- Closes the top of a mobile robot, under its lifting plate. Datum: the lift's vertical axis; heights are from the cover's supports, which all lie at one level.
- Supports: pillars with M5 threads at (±215, ±108) and (±225, ±320), and a steel frame with M4 threads at (±104, ±128).
- Four screw heads, 14 mm across and 4.4 mm high, stand on that level at (±70, ±158).
- A 196 mm column moves through the centre; fingers must not get in beside it.
- Below, a band of lights, 597 × 797 mm with corner radii of 119.5 mm, ends 7 mm under the supports. The cover must match its outline and leave the lights free.
- The lifting plate comes down to 10 mm above the supports, overrun included.
- It bears only its own weight and a resting hand.
- 300 a year.

This is a large, shallow tray that carries almost nothing. Vacuum-formed ABS needs only one simple tool, which suits 300 a year; the openings are routed afterwards.

The wall is 3 mm. With M5 button heads on top, the cover takes up under 6 of the 10 mm below the plate.

The rim starts at the lights' outline, 597 × 797 mm, and stops 1 mm above the band, so the cover never presses on it. The sides lean 3° to release from the tool, and the upper edge is rounded to 7 mm.

The centre hole is 201 mm. The column fills it but for 2.5 mm all round, too narrow for a finger. Four 18 mm holes let the screw heads through, so that the sheet lies flat on the frame.

The fixing holes are 6.6 mm for M5 and 5.5 mm for M4, since a formed sheet this long shrinks and swells with temperature.

The part in build123d (millimetres):

```python
"""Top cover, where it sits on the robot: z = 0 is the floor, and its supports lie at z = 264."""

import math
from functools import cache
from build123d import *

SHELL_W = 588
SHELL_L = 788
SHELL_R = 115
SIDE_X, END_Y = SHELL_W / 2, SHELL_L / 2
WALL, DRAFT, PROUD = 3, 3, 4.5  # the formed covers; how far they stand out from the white shell
BAND_TOP = 257
COVER_TOP = 267
COVER_EDGE = 6
COLUMN_D = 196
STACK_AT, SPACERS_AT = (215, 108), (225, 320)  # the standoffs that carry deck, band and cover; those that tie band and cover together
GUIDE_X = 70
GUIDE_Y = 158
TIE_SCREWS = (104, 128)
TIE_HEAD_ROOM = 18
HANGING = (Align.CENTER, Align.CENTER, Align.MAX)


def four(x, y):
    return [(x, y), (-x, y), (-x, -y), (x, -y)]


def outline(corners, plane=Plane.XY):
    """A face through corners (u, v), or (u, v, radius) where the corner is round."""
    runs = []
    for before, corner, after in zip([corners[-1], *corners], corners, [*corners[1:], corners[0]]):
        p, radius = Vector(*corner[:2]), corner[2] if len(corner) > 2 else 0
        a, b = (Vector(*before[:2]) - p).normalized(), (Vector(*after[:2]) - p).normalized()
        half = math.radians(a.get_angle(b)) / 2
        reach = radius / math.tan(half)
        runs.append([p + a * reach, p + (a + b).normalized() * (radius / math.sin(half) - radius), p + b * reach] if radius else [p])
    edges = []
    for run, following in zip(runs, [*runs[1:], runs[0]]):
        edges += [Edge.make_three_point_arc(*run)] if len(run) == 3 else []
        edges += [Edge.make_line(run[-1], following[0])] if (run[-1] - following[0]).length > 1e-6 else []
    face = Face(Wire(edges))
    return plane * (face if face.normal_at().Z > 0 else -face)


def plan(grow, ease=0):
    """The robot's outline from above, so much outside the white shell, its corners so much tighter."""
    return [(x, y, SHELL_R + grow - ease) for x, y in four(SIDE_X + grow, END_Y + grow)]


def drill(points, d, plane=Plane.XY, depth=None):
    """Plain holes into the plane, from its z side; through all if no depth is given."""
    with Locations(*[plane * Pos(*p) for p in points]):
        Cylinder(d / 2, depth or 1000, align=HANGING if depth else Align.CENTER, mode=Mode.SUBTRACT)


def draped(corners, z0, z1, edge):
    """A formed boss: the outline at z0, drafted to z1, its far edge rounded."""
    way = 1 if z1 > z0 else -1
    with BuildPart(mode=Mode.PRIVATE) as boss:
        face = outline(corners, Plane.XY.offset(z0))
        extrude(face, abs(z1 - z0), dir=(0, 0, way))
        draft(boss.faces().filter_by(lambda f: abs(f.normal_at().Z) < 0.1), Plane((0, 0, z0), z_dir=(0, 0, way)), DRAFT)
        fillet(boss.edges().group_by(Axis.Z)[-1 if way > 0 else 0], edge)
    return boss.part


def shrunk(corners, by):
    """An outline of rounded corners, counter-clockwise, moved inward."""
    out = []
    for before, (x, y, radius), after in zip([corners[-1], *corners], corners, [*corners[1:], corners[0]]):
        a, b = Vector(x - before[0], y - before[1]).normalized(), Vector(after[0] - x, after[1] - y).normalized()
        step = Vector(-a.Y - b.Y, a.X + b.X) * (by / (1 + a.dot(b)))
        out.append((x + step.X, y + step.Y, radius - by))
    return out


COVER_RIM = BAND_TOP + 1


def cover_form(wall):
    return draped(shrunk(plan(PROUD), wall), COVER_RIM, COVER_TOP - wall, COVER_EDGE + 1 - wall)


@cache
def make_top_cover():
    with BuildPart() as cover:
        add(cover_form(0))
        add(cover_form(WALL), mode=Mode.SUBTRACT)
        drill([(0, 0)], COLUMN_D + 5)
        drill(four(*STACK_AT) + four(*SPACERS_AT), 6.6)
        drill(four(*TIE_SCREWS), 5.5)
        drill(GUIDES, TIE_HEAD_ROOM)
    return cover.part


GUIDES = four(GUIDE_X, GUIDE_Y)

result = make_top_cover()
```
